Inside a camera's darkroom, a filter wheel 160 mm across turns below the lens. Its stepper motor has to hang from the roof, and this part carries it.

Measure from the wheel's axis and down from the roof's underside.

- Two M4 studs point down from the roof at x ±98. Their nuts go on from below, with the wheel already hung.
- Motor: 35 square, 34 long, shaft down, front face at 49.6. It has a 22 mm pilot and M3 threads at ±13, ±13.
- The wheel's hub comes up to 52.8; the wheel's top is at 65.8.
- An M8 sensor, 68 from the axis towards one stud, looks down at a magnet in the wheel.
- The lens fills the space from 23 mm in front of the axis forward.

Motor, wheel and four filters weigh 0.4 kg. Stray reflections spoil pictures. 300 a year, please.

The motor hangs in a hat-shaped strip: a web under it, two legs up beside it and two feet on the roof. One strip of 1.2 mm steel DC01, laser-cut and bent four times, does this without welding. Matt black powder keeps reflections down.

The strip is 40 wide, so its front edge lies 20 from the axis and clears the lens by 3 mm. It is 50.8 high, which puts the motor's face at 49.6 and leaves 1.2 mm between the hub and the motor's pilot, which is 2 high.

The legs stand at x ±86, between the sensor and the studs. The feet turn outward, so their nuts lie beyond the wheel's 80 mm radius and a socket reaches them from below.

The web is weakest at the 22.3 mm pilot hole, where 17.7 mm of width remains. Taken as a simple beam, it sees (4 x 172 / 4) / (17.7 x 1.2² / 6) = 40 MPa, well below this steel's yield of at least 140. The sensor has an 8.2 mm hole.

The model, in CadQuery:

```python
"""Wheel bracket.

The origin is on the wheel's axis at the web's underside, 50.8 below the roof's underside; z points up.
ROOF (top of the roof, which is T thick) and BRACKET_Z (the web's underside) are heights in the cabinet.
"""

import cadquery as cq

T = 1.2
H = T / 2
M3_CLEAR = 3.4
M4_CLEAR = 4.5
SENSOR_D = 8
ROOF = 590
HOME_R = 68
BRACKET_Z, BRACKET_X, BRACKET_W, BRACKET_STUD = 538, 86, 40, 98
PILOT_D = 22
MOTOR_SCREWS = [(i * 13, j * 13) for i in (-1, 1) for j in (-1, 1)]

top, tip = ROOF - T - BRACKET_Z - H, BRACKET_STUD + 8

# A bent strip of sheet, with inside bend radius T
strip = (
    cq.Workplane("XZ")
    .polyline([
        (-tip, top - H),
        (-BRACKET_X - H, top - H),
        (-BRACKET_X - H, 0),
        (BRACKET_X + H, 0),
        (BRACKET_X + H, top - H),
        (tip, top - H),
        (tip, top + H),
        (BRACKET_X - H, top + H),
        (BRACKET_X - H, T),
        (-BRACKET_X + H, T),
        (-BRACKET_X + H, top + H),
        (-tip, top + H),
    ])
    .close()
    .extrude(BRACKET_W / 2, both=True)
    .edges("|Y and (not (<Z or >Z or <X or >X))")
    .fillet(T)
    .edges("|Y and (<Z or >Z) and (not (<X or >X))")
    .fillet(2 * T)
)

result = (
    strip.copyWorkplane(cq.Workplane("XY"))
    .pushPoints([(0, 0)])
    .circle((PILOT_D + 0.3) / 2)
    .cutBlind(top + H)
    .pushPoints(MOTOR_SCREWS)
    .circle(M3_CLEAR / 2)
    .cutBlind(top + H)
    .pushPoints([(HOME_R, 0)])
    .circle((SENSOR_D + 0.2) / 2)
    .cutBlind(top + H)
    .pushPoints([(-BRACKET_STUD, 0), (BRACKET_STUD, 0)])
    .circle(M4_CLEAR / 2)
    .cutBlind(top + H)
)
```
